Exhaust gas from a 420 cc engine at 3,600 rpm has to leave through the roof of a closed sprayer hood. The pipe starts in the silencer's level socket, 32 mm bore and 30 mm deep, and measured from the socket's mouth it passes through a 64 mm hole in the hood's sloping shoulder, centred 240 mm to the side and 243 mm up. The hood lifts straight up for service and must neither touch the hot pipe nor catch on it, though the engine shakes and, to tension its belts, slides up to 13 mm either way, level and square to the socket; rain and spray residue reach the pipe, and 300 a year are needed.

A hood that lifts straight up calls for a pipe that ends straight up. So the pipe runs level out of the silencer, makes one bend of 90 degrees and rises vertically through the hole. It ends about 22 mm above the hood's skin, so that the gas clears the cover.

It is 32 mm stainless 304 tube with a 2 mm wall, which fits the socket directly and is welded there. The engine breathes 0.42 L × 1,800 = 756 L/min. In the 28 mm bore that is about 20 m/s cold, and a few times that when hot.

The bend has a 90 mm radius, nearly three diameters, which a mandrel bends without wrinkles. With the engine in mid slide the pipe has about 12.5 mm of air at the tightest place in the hole, since the skin slopes and curves. That lets hot air out beside it. At either end of the slide the round hole leaves only 3 mm, and a shaking engine may touch the hood there. So before the hood is made, its hole must become a slot 64 mm wide and 64 + 2 × 13 = 90 mm long, along the slide, which keeps the 12.5 mm from end to end.

An open end would also catch rain and spray: 20 mm of rain would put about 12 mL into the 28 mm bore, and it would run down into the silencer. So the end has two welded ears for a hinged flap that the gas lifts and that falls shut when the engine stops. The flap has to turn, so it is a piece of its own, and its designer is asked for a 36 mm disc of 1.5 mm stainless 304, centred 3 mm from the pipe's axis, away from the hinge. On the hinge's side a tongue 6 mm wide reaches 21 mm from that axis. A pin 3 mm thick and 12 mm long lies across the tongue, 18 mm from the axis. It turns in the ears with 0.3 mm of play all round, and is welded to the flap once it is through them. Flap and pin weigh about 13 g, so some 0.2 kPa lifts them. The flap's heel meets the pipe's rim at about 70 degrees, so the flap can't tip over and stay open. The hinge is on the side of the operator's levers, and the open flap turns the gas away from there. With its hinge the flap keeps within 45 mm across, centred on the pipe, which leaves the hood about 6 mm all round to lift over it through the slot.

CAD program (FreeCAD, mm):

```python
"""Tail pipe with the ears for its rain flap, in the machine's coordinates: the socket's mouth is at SILENCER_OUT, the pipe leaves it along +Y, and +Z is up."""

import FreeCAD as App
import Part
from FreeCAD import Vector

ROOF = 1030
OUTLET_X = 315
OUTLET_Y = 290
X = Vector(1, 0, 0)
Y = Vector(0, 1, 0)
Z = Vector(0, 0, 1)


def bent_rod(points, r, d):
    """Round bar along +Y, then up along +Z, with a bend of radius r between."""
    start, corner, end = points
    bend_start = corner - Y * r
    bend_end = corner + Z * r
    level = Part.makeCylinder(d / 2, (bend_start - start).Length, start, Y)
    disc = Part.Face(Part.Wire(Part.makeCircle(d / 2, bend_start, Y)))
    bend = disc.revolve(bend_start + Z * r, X, 90)
    upright = Part.makeCylinder(d / 2, (end - bend_end).Length, bend_end, Z)
    return level.multiFuse([bend, upright]).removeSplitter()


SILENCER_OUT = Vector(OUTLET_X, 50, 770)
TAIL_PIPE = [SILENCER_OUT - Y * 30, Vector(OUTLET_X, OUTLET_Y, SILENCER_OUT.z), Vector(OUTLET_X, OUTLET_Y, ROOF + 5)]
TAIL_D, TAIL_BEND, TAIL_WALL = 32, 90, 2

# Two ears take the pin of the rain flap, which is a piece of its own
HINGE = TAIL_PIPE[-1] + Vector(-18, 0, 3)  # on the side of the levers
PIN_D, PIN_PLAY = 3, 0.3
EAR_Y, EAR_L, EAR_W, EAR_T = 4.25, 10, 6, 1.5  # the flap's 6 mm tongue turns between them

outside = bent_rod(TAIL_PIPE, TAIL_BEND, TAIL_D)
bore = bent_rod(TAIL_PIPE, TAIL_BEND, TAIL_D - 2 * TAIL_WALL)
pipe = outside.cut(bore)

ears = []
for s in (-1, 1):  # ears, welded to the pipe
    top = HINGE + Y * (s * EAR_Y - EAR_T / 2)
    bottom = top - Z * EAR_L
    side = X * (EAR_W / 2)
    outline = Part.Wire([
        Part.Arc(top + side, top + Z * (EAR_W / 2), top - side).toShape(),
        Part.LineSegment(top - side, bottom - side).toShape(),
        Part.Arc(bottom - side, bottom - Z * (EAR_W / 2), bottom + side).toShape(),
        Part.LineSegment(bottom + side, top + side).toShape(),
    ])
    ear = Part.Face(outline).extrude(Y * EAR_T)
    pin_hole = Part.makeCylinder(PIN_D / 2 + PIN_PLAY, EAR_T + 2, top - Y, Y)
    ears.append(ear.cut(pin_hole))

result = pipe.multiFuse(ears).removeSplitter()
Part.show(result)
```
